- Piston of a single-acting lifting ram: oil below, air above.
- Datum: the lower end face of the rod.
- Tube: honed to 40 mm. Stroke 770 mm at 50 mm/s.
- Rod: 30 mm, with an M12 thread 26 mm deep in its end.
- A loose stop sleeve, 36 mm outside and 31 inside, stands on the piston round the rod. It ends the stroke against the ram's head.
- Seal: polyurethane U-cup 40 x 32 x 7. Guide: a PTFE and bronze band 15 x 1.5.
- At the bottom of the stroke, the tube's foot is 72 mm below the datum. As little air as possible should stay under the piston.
- Pressure: up to 150 bar, also against the stop.
- Yearly need: 600.

At 150 bar the oil pushes with 18.8 kN, and always toward the rod. The piston's flat top passes that force on, so the M12 stud turned on it only has to keep the two together. Cast iron is strong enough for this, runs kindly in a steel bore should the guide wear, and turns quickly from continuous-cast bar.

The body is 39.8 mm across, so the band guides it rather than the metal. The band's groove is 37 mm in diameter and lies below the seal, where it runs in oil. The seal's groove is 32 mm in diameter and 8 mm wide for the 7 mm cup.

Against the stop, the sleeve's ring of 263 mm² presses on the top with about 72 MPa.

A length of 56 mm holds both grooves and fills most of the space over the foot; 16 mm remain. Two 4 mm holes in the underside take a pin spanner.

The part in OpenSCAD (millimetres):

```openscad
// Piston.

$fn = 96;

TUBE_BORE = 40;
PISTON_H = 56;
// diameter and both flanks; the guide band runs in the oil
SEAL_GROOVE = [32, -22, -14];
GUIDE_GROOVE = [37, -47, -32];
SIDES = [-1, 1];
eps = 0.01;

r = TUBE_BORE / 2 - 0.1;

// Outline of a groove in the half section (radius, z).
function groove(g) = [[r, g[1]], [g[0] / 2, g[1]], [g[0] / 2, g[2]], [r, g[2]]];

// Drilled upwards from z = 0, with a 118 degree tip beyond the depth.
module blind_hole(d, depth) {
    rotate_extrude()
        polygon([
            [0, -eps],
            [d / 2, -eps],
            [d / 2, depth],
            [0, depth + d / 2 / tan(59)]
        ]);
}

difference() {
    rotate_extrude()
        polygon(concat(
            [[0, -PISTON_H], [r - 1, -PISTON_H], [r, 1 - PISTON_H]],
            groove(GUIDE_GROOVE),
            groove(SEAL_GROOVE),
            [[r, -1], [r - 1, 0], [4.7, 0], [4.7, 4], [6, 4], [6, 20.7], [4.7, 22], [0, 22]]
        ));

    // for a pin spanner
    for (s = SIDES)
        translate([s * 11, 0, -PISTON_H])
            blind_hole(4, 5);
}
```
